Two parallel arms push a tall sensor frame 50 mm through a wall and back. Design the arm. Datum: its end face at the frame, its centreline, and the seat on the guide blocks.

- Guide blocks: 27 wide, centred 129 and 199 from the end; M3 holes 20 across, 15 along.
- Frame: a bar 40 high with M6 holes 10 and 30 from the seat plane.
- Drive: a crossbar 156 from the end, with M4 threads 17 and 32 from the seat plane; its screws come through the arm.
- Cable saddles: M3, 79 and 139 from the end, 16 from the seat plane.
- Wall: up to 64 of the arm enters a slot whose edges lie 9 and 23 from the centreline.

A tray lies 67 beyond the seat plane. If the frame's top jams, each arm bends with 85 N·m in its upright plane. 800 a year, in a cleanroom.

The arm has to be narrow in the wall and wide on the guide blocks, so I mill both from one block of 6061.

The bar is 12 wide, 40 high like the frame's bar, and 216 long. In the slot it has 3 mm on the near side and 17 on the other, where the cables run. The weakest section is at the frame's end, where two M6 holes go 14 deep. Its modulus is about 2,900 mm³, so 85 N·m makes 29 MPa, far below yield.

The foot is 27 wide and 9 thick and takes the screws of both guide blocks. It would hit the slot's near edge, so it ends 112 from the frame, well short of the 64 that enters the wall. R7 fillets lead it into the bar. The M3 heads stand 1.25 mm clear of the bar's sides.

Cross holes and end threads are made in a jig; then it is anodised.

The part in CadQuery (millimetres):

```python
"""Slide arm. x = 0 is its centreline and z = 0 the seat on the guide blocks; the end face at the frame is at y = 4."""

import cadquery as cq

SIDES = (-1, 1)
PITCH = {2.5: 0.45, 3: 0.5, 4: 0.7, 5: 0.8, 6: 1, 8: 1.25, 10: 1.5}  # ISO 261 coarse
CLEAR = {3: 3.4, 4: 4.5, 5: 5.5, 6: 6.6, 8: 9}  # ISO 273 medium
GUIDE = (27, 13, 35)
GUIDE_HOLES = [(a * 10, b * 7.5) for a in SIDES for b in SIDES]
ARM_T = 12
ARM_H = 40
SLIDE_GUIDE_Y = (-195, -125)
ARM_Y = (-212, 4)
ARM_PAD = 9
ARM_PAD_Y = -108
ARM_BLEND = 7
ARM_END_Z = (10, 30)
YOKE_SCREW_Z = (17, 32)
YOKE_Y = -152
ARM_SADDLES = [(-135, 16), (-75, 16)]


def arm_bar(height, end_screws):
    front, back = ARM_Y
    pad = cq.Workplane("XY", origin=(0, front, 0)).box(
        GUIDE[0], ARM_PAD_Y - front, ARM_PAD, centered=(True, False, False)
    )
    arm = (
        cq.Workplane("XY", origin=(0, front, 0))
        .box(ARM_T, back - front, height, centered=(True, False, False))
        .union(pad)
    )

    # Blend the end of the pad into the sides of the bar
    corners = cq.selectors.BoxSelector(
        (-ARM_T / 2 - 1, ARM_PAD_Y - 1, 0), (ARM_T / 2 + 1, ARM_PAD_Y + 1, ARM_PAD)
    )
    arm = arm.edges("|Z").edges(corners).fillet(ARM_BLEND)

    # Guide screws, up through the pad
    arm = (
        arm.copyWorkplane(cq.Workplane("XY"))
        .pushPoints([(x, y + dy) for dy in SLIDE_GUIDE_Y for x, y in GUIDE_HOLES])
        .circle(CLEAR[3] / 2)
        .cutBlind(ARM_PAD)
    )

    # Yoke screws and saddle threads, across the bar
    side = cq.Workplane("YZ", origin=(-ARM_T / 2, 0, 0))
    arm = (
        arm.copyWorkplane(side)
        .pushPoints([(YOKE_Y, z) for z in YOKE_SCREW_Z])
        .circle(CLEAR[4] / 2)
        .cutBlind(ARM_T)
        .copyWorkplane(side)
        .pushPoints(ARM_SADDLES)
        .circle(3 / 2)
        .cutBlind(ARM_T)
    )

    # Blind threads in the end, drilled two pitches deeper
    end = cq.Workplane("XZ", origin=(0, back, 0))
    for d, depth in ((6, 14), (6 - PITCH[6], 14 + 2 * PITCH[6])):
        arm = (
            arm.copyWorkplane(end)
            .pushPoints([(0, z) for z in end_screws])
            .circle(d / 2)
            .cutBlind(depth)
        )
    return arm


result = arm_bar(ARM_H, ARM_END_Z)
```
